Please design the bracket for the obstacle sensor of a small indoor robot. The sensor is an M18 x 1 barrel, 45 mm long, clamped by two plastic nuts with 22 mm flanges. It looks straight ahead, with its axis 39.5 mm above the chassis underside.

The bracket stands on two seats at z 5 mm, centred 7.25 mm either side of the middle. Each seat is 5.5 mm wide and 7.4 mm long fore and aft, with a 3 mm clearance hole from below for a 2.6 x 12 mm thread-forming screw. A ribbon of eleven 1.2 mm wires, which may be cupped, runs between the seats. Something may hit the sensor from the front with 30 N. We make 200 robots a year, one bracket in each.

The knock sets the legs. At 34.5 mm above the seats, 30 N gives 1,035 N mm. Two legs of 5.5 x 7 mm, less their screw holes, carry that at about 12 MPa.

The part is printed in PLA, lying on its rear face. The bore then comes out round, and the legs bend along their layers instead of pulling them apart. One flat outline, 7 mm thick throughout, needs no support.

The bore is 18.4 mm, so the barrel slides in and the nuts do the clamping. A 25 mm outside diameter leaves a 3.3 mm wall and backs the whole 22 mm flange. The bore's edges have 0.5 mm chamfers.

The legs leave 9 mm between them for the cupped ribbon. Each has a 2.1 mm pilot hole, 9.5 mm deep, in its end. In the knock each screw pulls with about 150 N, taking the leg's edge as the pivot.

The part in CadQuery (millimetres):

```python
"""Sensor ring. Lies on its rear face, as it is printed; the legs point to -y. The origin is on the bore's axis, 39.5 above the chassis underside."""

import cadquery as cq

NOSE_W = 20
RIM_H = 5.6
LEAD_IN = 0.5
SCREW_PILOT = 2.1
PILOT_DEPTH = 9.5
RING_Z = 39.5
RING_D = 25
RING_BORE = 18.4
RING_T = 7
LEG_W = 5.5
LEG_SEAT = 0.6  # the legs are let into their feet and screwed from below
SIDES = (1, -1)
LEG_X = (NOSE_W - LEG_W) / 2

leg = RING_Z - RIM_H + LEG_SEAT
legs = (
    cq.Workplane("XY")
    .pushPoints([(s * LEG_X, -leg / 2) for s in SIDES])
    .rect(LEG_W, leg)
    .extrude(RING_T)
)
bore = cq.Workplane("XY").circle(RING_BORE / 2).extrude(RING_T)
ring = (
    cq.Workplane("XY")
    .circle(RING_D / 2)
    .extrude(RING_T)
    .union(legs)
    .cut(bore)
    .edges("%CIRCLE")
    .edges(cq.selectors.RadiusNthSelector(0))
    .chamfer(LEAD_IN)
)
pilots = (
    cq.Workplane("XZ", origin=(0, -leg, RING_T / 2))
    .pushPoints([(s * LEG_X, 0) for s in SIDES])
    .circle(SCREW_PILOT / 2)
    .extrude(-PILOT_DEPTH)
)

result = ring.cut(pilots)
```
